Closing force for one side of a spectacle clamp comes from this torsion spring, 200,000 a year, exposed to sweat. Seen from the clamp's axis at the midline (y back, z up), it sits on a 2.8 mm tube between a neck at x = 1.6 and an ear at x = 6.7; one end presses down on a groove floor at z = −2.06, the groove running from x = 4.7 to 6.7 and forward to y = −4.3, and the other presses back on a plate that leans 10° forward, with its front face 0.7 mm behind the axis and a shoulder at heights 2.8 to 3.7 from x = 1.6 to 5.7. It must give at least 9 N mm at rest and no more than 25 N mm after the plate has turned 42° further forward, and it has to be threaded over a 1.4 mm wire with bends of 2.8 mm radius.

Torque must not rise too steeply over 42°, so the spring needs many turns in 5.1 mm of width. Stainless spring wire of 0.6 mm, coiled 6.4 turns on a 3.8 mm mean diameter, takes 4.6 mm. Its rate is 193,000 × 0.6⁴ / (64 × 3.8 × 6.4) = 16 N mm/rad, or 0.28 N mm per degree. Wound 36° at rest it gives 10 N mm, and 22 N mm at full travel. The program draws it so wound: it must be coiled with its toe 36° further back, or it would give nothing at rest.

Stress there is 1.13 × 32 × 22 / (π × 0.6³) = about 1,170 MPa, roughly 0.6 of the wire's strength. The coil is left-handed, so opening winds it tighter, the direction in which a coiled spring bears load best.

The 3.2 mm bore passes the wire's bends and shrinks by only 3.8 × 42 / 2310 = 0.07 mm in use, so it stays free on the tube. A straight foot lies in the groove, and a bent toe lies flat on the plate's shoulder for 0.8 mm.

The part in CadQuery (millimetres):

```python
"""Right spring, drawn as it sits at rest, already wound 36°; free, its toe stands 36° further back.
About the wire's axis; wound left-handed, so that pressing the lever tightens it."""

from math import cos, radians, sin, tan
import cadquery as cq


def about_x(v, angle):
    """The vector v, turned about the X axis by an angle in degrees."""
    a = radians(angle)
    return cq.Vector(v.x, v.y * cos(a) - v.z * sin(a), v.y * sin(a) + v.z * cos(a))


WIRE_D = 1.4
LEVER_T = 0.7
LEAN = 10
CURL_D = WIRE_D + 2 * LEVER_T
SPRING_D = 0.6
COIL_R = 1.9
COIL_PITCH = 0.62
COIL_X = 6.2
COIL_TURNS = 6
FOOT_L, TOE_L, TOE_R, TOE_ANGLE = 4.1, 0.8, 1.2, 50  # foot on the base; shin and toe to the lever
COIL_AT = about_x(cq.Vector(COIL_X, 0, COIL_R - (SPRING_D + CURL_D) / 2), 45)
COIL_ANGLE = COIL_TURNS * 360 + 90 + LEAN + TOE_ANGLE
COIL_L = COIL_PITCH * COIL_ANGLE / 360
TOE_LEAD = TOE_R * tan(radians(TOE_ANGLE / 2))
TOE_BACK = (WIRE_D - SPRING_D) / 2 - about_x(COIL_AT, -LEAN).y  # from the coil's axis, square to the lever
SHIN_L = (COIL_R * cos(radians(TOE_ANGLE)) - TOE_BACK) / sin(radians(TOE_ANGLE)) - TOE_LEAD
FOOT = COIL_AT + cq.Vector(0, -FOOT_L, -COIL_R)
ANKLE = COIL_AT + about_x(cq.Vector(-COIL_L, COIL_R, SHIN_L + TOE_LEAD), LEAN + TOE_ANGLE)
TOE = ANKLE + about_x(cq.Vector(0, 0, TOE_LEAD + TOE_L), LEAN)

coil_plane = cq.Plane(COIL_AT, (0, 0, -1), (-1, 0, 0))
helix = cq.Wire.makeHelix(COIL_PITCH, COIL_L, COIL_R, lefthand=True)
coil = helix.moved(coil_plane.location).Edges()[0]

# the bend at the ankle, from the shin to the toe
shin_dir = about_x(cq.Vector(0, 0, 1), LEAN + TOE_ANGLE)
toe_dir = about_x(cq.Vector(0, 0, 1), LEAN)
bend_start = ANKLE - shin_dir * TOE_LEAD
bend_end = ANKLE + toe_dir * TOE_LEAD

path = cq.Wire.assembleEdges(
    [
        cq.Edge.makeLine(FOOT, coil.startPoint()),
        coil,
        cq.Edge.makeLine(coil.endPoint(), bend_start),
        cq.Edge.makeTangentArc(bend_start, shin_dir, bend_end),
        cq.Edge.makeLine(bend_end, TOE),
    ]
)

result = (
    cq.Workplane(cq.Plane(FOOT, (1, 0, 0), (0, 1, 0)))
    .circle(SPRING_D / 2)
    .sweep(path, isFrenet=True, transition="transformed")
)
```
